On a racing drone the battery is strapped to a platform above the propellers. Design that platform; 20,000 a year are needed.

Datum: craft centre, x to the tail; positions mirrored about y = 0.
- It rests on a camera base 16 mm wide, with screw holes at (-43,4.5), and on a tail block, with holes at (51.3,5). Between these it also rests on a lug each side, 4.2 mm wide, at x = -21 from y = 14.3 to 19.5. Screws are 2 mm countersunk, and the top must stay flat.
- Side plates stand each side, inner faces at y = 19.5, 2 mm thick. They have slots 5.8 x 1.7 mm at x = -16.5 and 17.5.
- The pack is up to 35 mm wide and weighs 140 g. A 20 mm strap goes round pack and platform at x = 0.
- A USB socket below, 5.6 x 10 mm at (18.7,0), must be reached from above.
- Keep clear of cables rising ahead of x = -51.1, behind x = 59.3, and at (22.5,18.2), 1.1 mm thick.
- Unplugging the pack pulls the side plates up with 40 N, and plugging it in pushes them down with as much; this part takes a share.

The slots are 1.7 mm high, so a 1.5 mm sheet fits them with a little play. It is phenolic laminate, routed, with four countersunk holes that leave the top flat for the pack.

Four tabs, 5.6 mm wide, reach to the side plates' outer faces and tie the bay together. Between them the deck is 34 mm wide, just less than the widest pack, so the strap runs down past both. The tabs on each side leave 28.4 mm for the 20 mm strap. The same edge clears the cables at y = 18.2.

Toward the ends the deck narrows to 18 mm, enough for the screws, and it stops at x = -51 and 57.5, clear of the cables there.

A 37 x 14 mm window gives access to the USB socket. Its corners have a 3 mm radius, because the pull of unplugging concentrates there. I estimate 65 MPa for that moment, more than the 50 or so that the laminate bears for good, so this has to be tested.

The model, in FreeCAD:

```python
"""Deck."""

import FreeCAD as App
import Part
from FreeCAD import Vector

SIDES = (-1, 1)


def pairs(*points):
    """Each point, and its twin on the other side of the centre line."""
    return [(x, side * y) for x, y in points for side in SIDES]


def both_halves(points):
    return [*points, *[(x, -y) for x, y in reversed(points)]]


def shifted(points, dx):
    return [(x + dx, y) for x, y in points]


def round_corners(solid, radius):
    """Fillet the upright edges."""
    upright = [e for e in solid.Edges if abs(e.tangentAt(e.FirstParameter).z) > 0.99]
    return solid.makeFillet(radius, upright)


def window(x, length, width, radius):
    """A cutter for a window with round corners, on the centre line."""
    box = Part.makeBox(length, width, SHEET, Vector(x - length / 2, -width / 2, 0))
    return round_corners(box, radius)


CLEAR = 2.2
SINK = 4
SHEET = 1.5
SIDE_Y = 19.5
SIDE_T = 2
DECK_TABS = (-16.5, 17.5)
TAB = 5.6
BASE_X = -49
BASE_SCREWS = pairs((6, 4.5))
TAIL_X = 42
TAIL_DECK_SCREWS = pairs((9.3, 5))
PACK_W = 34
MAT_X = 5.5
MAT_R = 3
DECK_WINDOW = (37, 14)
DECK_SCREWS = [*shifted(BASE_SCREWS, BASE_X), *shifted(TAIL_DECK_SCREWS, TAIL_X)]

tabs = [(x + dx * TAB / 2, y) for x in DECK_TABS for dx, y in
        ((-1, PACK_W / 2), (-1, SIDE_Y + SIDE_T), (1, SIDE_Y + SIDE_T), (1, PACK_W / 2))]
outline = both_halves([(-51, 9), (-36, 9), (-26, PACK_W / 2), *tabs, (28, PACK_W / 2), (40, 9), (57.5, 9)])

wire = Part.makePolygon([Vector(x, y, 0) for x, y in [*outline, outline[0]]])
deck = round_corners(Part.Face(wire).extrude(Vector(0, 0, SHEET)), 1)
deck = deck.cut(window(-32, 10, 11, 2))
deck = deck.cut(window(MAT_X, *DECK_WINDOW, MAT_R))

for x, y in DECK_SCREWS:
    deck = deck.cut(Part.makeCylinder(CLEAR / 2, SHEET, Vector(x, y, 0)))
    # a 90 degree countersink is as deep as its radius
    deck = deck.cut(Part.makeCone(SINK / 2, 0, SINK / 2, Vector(x, y, SHEET), Vector(0, 0, -1)))

result = deck
Part.show(result)
```
